- Purpose: deliver firing pulses to a thyristor at mains potential, up to 690 V, from a transformer driven on the logic side.
- Ratio 1:1 to a finished inner winding of 54 turns. Pulses of 0.6 A, 40 µs long, at 5 kHz.
- Datum: the former's axis at mid-length, along Y, 8.5 mm above the board.
- Inside: the taped inner winding, 10.4 mm square.
- Ends: flanges 12.4 mm apart and 13.8 mm square; stay within them.
- Outside: bare ferrite legs, whose inner faces are at X = ±7.2.
- Connections: slots 0.6 mm wide at X = ±3.2, Y = 6.5, leading to 0.8 mm pins at X = ±3.75, Y = 9.5.
- The winding must withstand 2.5 kV for a minute to the core and to the inner winding.
- Yearly need: 4,000.

A 1:1 ratio means 54 turns. The hard part is the insulation: the ferrite legs are so close that air and enamel can't be relied on for 2.5 kV. The wire therefore carries the barrier itself. It is 0.3 mm copper wrapped in three layers of film, about 0.5 mm over all.

Because every turn is insulated, the coil needs no margins and uses the full 12.4 mm between flanges. That takes 24 turns a layer, so 54 turns need three layers, 1.5 mm high. Starting from 10.4 mm square, the coil ends at 13.4 mm, inside the flanges and 0.5 mm from each ferrite leg.

The rms current is 0.6 x √0.2 = 0.27 A, or 3.8 A/mm² in the copper.

Both ends go down the slots of the +Y flange, which pass the 0.5 mm wire, and lie against the pins. The film is stripped only there, for soldering.

The part in CadQuery (millimetres):

```python
"""Secondary. Z = 0 is the board's top face, so the former's axis, the brief's datum, lies at Z = 8.5."""

import cadquery as cq

E_Z, TAPE = 8.5, 0.3
FORMER_TUBE = 7.6
FORMER_L = 14
FORMER_WALL = 0.8
WINDING_W = FORMER_L - 2 * FORMER_WALL
PRIMARY_OUT = 9.8
SECONDARY_OUT = 13.4
PULSE_WIRE = 0.3
FORMER_PIN = 0.8
FORMER_PIN_X = 3.75
FORMER_PIN_Y = 9.5
RAIL_Z = 1.2
WIRE_SLOT = 0.6
WIRE_X, WIRE_Y = FORMER_PIN_X - (FORMER_PIN + PULSE_WIRE) / 2, (WINDING_W + WIRE_SLOT) / 2


def wire(d, bend, x, y, z):
    """A round wire, bent at its corners."""
    path = (
        cq.Workplane("YZ", origin=(x, 0, 0))
        .moveTo(0, z)
        .lineTo(y - bend, z)
        .tangentArcPoint((bend, -bend))
        .lineTo(y, RAIL_Z / 2 + bend)
        .tangentArcPoint((bend, -bend))
        .lineTo(FORMER_PIN_Y + 0.5, RAIL_Z / 2)
    )
    return cq.Workplane("XZ", origin=(x, 0, z)).circle(d / 2).sweep(path)


def block(size, length):
    """A square block along y, rounded to suit the former's tube."""
    return (
        cq.Workplane("XY", origin=(0, 0, E_Z))
        .box(size, length, size)
        .edges("|Y")
        .fillet((size - FORMER_TUBE) / 2 + 0.5)
    )


inside = PRIMARY_OUT + 2 * TAPE
outside = SECONDARY_OUT
width = WINDING_W

result = block(outside, width).cut(block(inside, width + 2))
for x in (-WIRE_X, WIRE_X):
    result = result.union(wire(PULSE_WIRE, 0.25, x, WIRE_Y, E_Z - (inside + outside) / 4))
```
